The connector box behind a robot's column is open at the top, over the backup battery and a circuit board. Design its lid.

Datum: the foot of the column's wall, on the box's centre line; distances run backward and to the sides.
- Flat milled rim from 0 to 100 mm back, 90 mm to each side.
- Opening: 11.5 to 85.5 mm back, 73 mm to each side.
- Six M4 threads: at 6 and 91 mm back, on the centre line and 80 mm to each side.
- Someone may lean on it with 300 N.
- Protection IP40, workshop air, frequent handling.
- The battery is changed from here, so the lid comes off with a hex key.
- We need 800 a year.

A flat lid is enough, as the rim is milled and lies in one plane. It is laser-cut from stainless steel 304, which needs no paint that handling would wear off, and tumbled to dull its edges.

The short span of the opening is 74 mm. If 300 N bears in the middle of a strip as wide as that span, the moment is 300 × 74 / 4 = 5.6 N m. In 2 mm sheet this gives about 113 MPa, roughly half of the steel's yield strength.

The plate measures 97.5 x 174 mm with R3 corners. It starts 0.5 mm from the column's wall and stops 2 mm short of the rim's rear edge and 3 mm short of its sides, so no steel edge stands out. It still laps the opening by at least 11 mm. Six 4.5 mm holes take M4 button screws.

The part in CadQuery (millimetres):

```python
"""Top plate. x runs backward, with the foot of the column's wall at x = 114; y = 0 is the box's centre line, and the plate rests on the rim at z = 0."""

import cadquery as cq

BOX_X0 = 114
BOX_X1 = 214
BOX_HALF = 90
PLATE_T = 2
TOP_SCREWS = [(x, y) for x in (120, 205) for y in (-80, 0, 80)]
CLEAR = {3: 3.4, 4: 4.5, 5: 5.5, 6: 6.6}

x0, x1 = BOX_X0 + 0.5, BOX_X1 - 2

result = (
    cq.Workplane("XY")
    .center((x0 + x1) / 2, 0)
    .rect(x1 - x0, 2 * (BOX_HALF - 3))
    .extrude(PLATE_T)
    .edges("|Z")
    .fillet(3)
    .cut(cq.Workplane("XY").pushPoints(TOP_SCREWS).circle(CLEAR[4] / 2).extrude(PLATE_T))
)
```
